A metal cooling plate closes an opening in the lid of a mower's electronics box. This part seals the joint. Everything is measured from the common centre of plate and opening.

- Lid opening: 82 mm in x, 84 mm in y, corners of 6 mm.
- Plate: 106 × 106 mm, corners of 7 mm.
- Four round pads under the plate, 6 mm across, stand on the lid at (±47, ±46) and set the gap at 2 mm. A screw runs through each.
- Both faces are as cast or moulded, so expect small waves.
- The joint sees rain and hose spray under a slotted cowl, and the plate runs warm.
- The four screws are all that presses the joint together, and the lid is plastic.
- Yearly need: 60,000.

Four small screws in a plastic lid can't squeeze solid rubber evenly round a 106 mm frame. Closed-cell foam seals at low pressure and follows the waves of cast and moulded faces.

The sheet is 3 mm thick. The pads stop the plate at 2 mm, so the foam is always squeezed by a third, however hard the screws are driven.

The outline follows the plate and the inner edge follows the lid's opening, which makes the band 12 mm wide at the sides and 11 mm at front and rear. Four 6.4 mm holes let the pads through without pinching the foam. Beside them 2.8 mm of foam remain towards the outer edge.

The piece is flat with plain edges, so it is die cut from sheet.

The part in OpenSCAD (millimetres):

```openscad
// Spreader gasket. The common centre of plate and opening lies at x = 0, y = 51; the sheet's underside is z = 0.

$fn = 96;

SIDES = [-1, 1];  // right, left

SMALL = 2.9;  // thread-forming screws ST2.9
FOAM_SHEET = 3;
SPREADER_Y = 51;
SPREADER_PLAN = [106, 106, 7];  // width, length, corner radius
SPREADER_OPENING = [82, 84, 6];
SPREADER_SCREWS = pairs([[47, 5], [47, 97]]);

// Each place on the right and on the left.
function pairs(places) = [for (place = places, side = SIDES) [side * place.x, place.y]];

module oblong(width, length, radius) {
    offset(r = radius)
        square([width - 2 * radius, length - 2 * radius], center = true);
}

module gasket(outer, inner, y, holes, d, thick) {
    linear_extrude(height = thick)
        difference() {
            translate([0, y]) oblong(outer[0], outer[1], outer[2]);
            translate([0, y]) oblong(inner[0], inner[1], inner[2]);
            for (hole = holes)
                translate(hole) circle(d = d);
        }
}

gasket(SPREADER_PLAN, SPREADER_OPENING, SPREADER_Y, SPREADER_SCREWS, 2 * SMALL + 0.6, FOAM_SHEET);
```
